- Holds three gearmotors in a painting robot's elbow and passes the forearm's load into the elbow housing. It is clamped between the two.
- Datum: forearm axis, x across, y up. Both neighbours measure 250 mm across, y from −175 to 130.
- Gearheads, behind: axes at radius 75 mm, at 36°, 90° and 144°; 40 mm pilots; four M5 threads, 10 mm deep, on a 52 mm circle at 45°. Their shafts pass forwards. Peak up to 50 N m each.
- Housing: M6 threads at (55, 96) and (−55, −140); 8 mm dowels at (−55, 96) and (55, −140).
- Forearm: flat nylon end that partly covers the gearheads' screws. Six M10 screws pass at x = ±93, y = 96, −22 and −142; two 8 mm dowels at (±95, −82).
- Peak bending 2,000 N m.
- Needed: 300 a year.

A separate plate lets the three gearmotors be built up on the bench and go into the elbow as one unit. It is milled from 6061 plate, because accurate bores matter and the shape is flat.

The gearheads' screws set the thickness of 16 mm. Their heads must lie below the front face, where the forearm covers some of them, so they are sunk 8 mm. The other 8 mm are clamped, and an M5 x 16 screw then reaches 8 mm into the gearhead.

The outline is that of the forearm's root, with 28 mm corners, so the clamped faces carry the bending over their full size. The M10 screws pass straight through; only the two M6 hold the plate before the forearm arrives.

One housing dowel fits a reamed hole. The other sits in a slot that points at the first, with 1 mm of float each way, so the plate is located without being forced.

The part in FreeCAD (millimetres):

```python
"""Wrist motor plate. z runs forwards along the forearm from the elbow's axis: the rear face is at 158, the front face at 174."""

import math
import FreeCAD as App
import Part
from FreeCAD import Vector

CLEARANCE = {3: 3.4, 4: 4.5, 5: 5.5, 6: 6.6, 8: 9, 10: 11, 12: 13.5, 16: 17.5, 20: 22}
COUNTERBORE = {3: 6, 4: 7.5, 5: 9.5, 6: 11, 8: 14, 10: 17, 12: 19}


def holes(z, at, d, depth, bore=0, bore_depth=0):
    """A pattern of like holes that go into a face."""
    tools = []
    for x, y in at:
        tools.append(Part.makeCylinder(d / 2, depth, Vector(x, y, z - depth)))
        if bore:  # counterbore
            tools.append(Part.makeCylinder(bore / 2, bore_depth, Vector(x, y, z - bore_depth)))
    return tools


def clear(z, at, m, depth, sunk=0):
    return holes(z, at, CLEARANCE[m], depth, bore=COUNTERBORE[m] if sunk else 0, bore_depth=sunk)


def polar(r, *angles):
    return [(r * math.cos(math.radians(a)), r * math.sin(math.radians(a))) for a in angles]


def circle(r, count, start=0):
    return polar(r, *(start + k * 360 / count for k in range(count)))


DOWEL, DOWEL_FLOAT = 8, 1  # the float is each way along a slot


def dowel_slot(z, dowels, depth):
    """Of two dowels the first locates a plate by a reamed hole; the second only clocks it, in this slot, which points at the first"""
    (x0, y0), (x, y) = dowels
    r = DOWEL / 2 + FIT
    f = DOWEL_FLOAT
    wire = Part.Wire([
        Part.LineSegment(Vector(-f, -r, 0), Vector(f, -r, 0)).toShape(),
        Part.Arc(Vector(f, -r, 0), Vector(f + r, 0, 0), Vector(f, r, 0)).toShape(),
        Part.LineSegment(Vector(f, r, 0), Vector(-f, r, 0)).toShape(),
        Part.Arc(Vector(-f, r, 0), Vector(-f - r, 0, 0), Vector(-f, -r, 0)).toShape(),
    ])
    slot = Part.Face(wire).extrude(Vector(0, 0, depth))
    slot.rotate(Vector(0, 0, 0), Vector(0, 0, 1), math.degrees(math.atan2(y - y0, x - x0)))
    slot.translate(Vector(x, y, z))
    return slot


MODULE = 1.5
FIT = 0.015
LEAD_IN = 0.8


def lead_in(z, r, at):
    return Part.makeCone(r + LEAD_IN, r - 1, LEAD_IN + 1, Vector(at[0], at[1], z))


def about(middle, points):
    return [(middle[0] + x, middle[1] + y) for x, y in points]


ELBOW_HALF = 125
ELBOW_TOP = 130
ELBOW_BOTTOM = -175
ELBOW_FRONT = 158
FOREARM_ROOT, FOREARM_EDGE = 174, 28
WRIST_WHEEL = 80
WRIST_PINION = 20
SHAFT_ANGLES = (36, 90, 144)  # each a whole number of teeth round the 80-tooth gears in the wrist, which the shafts drive through pinions
SHAFTS = polar(MODULE * (WRIST_WHEEL + WRIST_PINION) / 2, *SHAFT_ANGLES)
ROOT_ROWS = {96: -131, -22: -169, -142: -133}  # y of each pair of bolts; the second figures are for the elbow housing, and are not used here
ROOT_BOLTS = [(x, y) for x in (-93, 93) for y in ROOT_ROWS]
ROOT_DOWELS = [(-95, -82), (95, -82)]
WRIST_PLATE_SCREWS, WRIST_PLATE_DOWELS = [(55, 96), (-55, -140)], [(-55, 96), (55, -140)]
GEARHEAD_PILOT = 40
GEARHEAD_SCREWS = circle(26, 4, 45)
WRIST_PLATE = FOREARM_ROOT - ELBOW_FRONT
WRIST_PLATE_HOLES = (
    clear(FOREARM_ROOT, [p for at in SHAFTS for p in about(at, GEARHEAD_SCREWS)], 5, WRIST_PLATE, 8)
    + clear(FOREARM_ROOT, ROOT_BOLTS, 10, WRIST_PLATE)
    + clear(FOREARM_ROOT, WRIST_PLATE_SCREWS, 6, WRIST_PLATE, 7)
    + holes(FOREARM_ROOT, WRIST_PLATE_DOWELS[:1] + ROOT_DOWELS, DOWEL, WRIST_PLATE))

plate = Part.makeBox(2 * ELBOW_HALF, ELBOW_TOP - ELBOW_BOTTOM, WRIST_PLATE, Vector(-ELBOW_HALF, ELBOW_BOTTOM, ELBOW_FRONT))
plate = plate.makeFillet(FOREARM_EDGE, [e for e in plate.Edges if abs(e.Length - WRIST_PLATE) < 1e-6])
plate = plate.cut(holes(FOREARM_ROOT, SHAFTS, GEARHEAD_PILOT, WRIST_PLATE) + WRIST_PLATE_HOLES)
plate = plate.cut(dowel_slot(ELBOW_FRONT, WRIST_PLATE_DOWELS, WRIST_PLATE))
for at in SHAFTS:
    plate = plate.cut(lead_in(ELBOW_FRONT, GEARHEAD_PILOT / 2, at))

result = plate.removeSplitter()
Part.show(result)
```
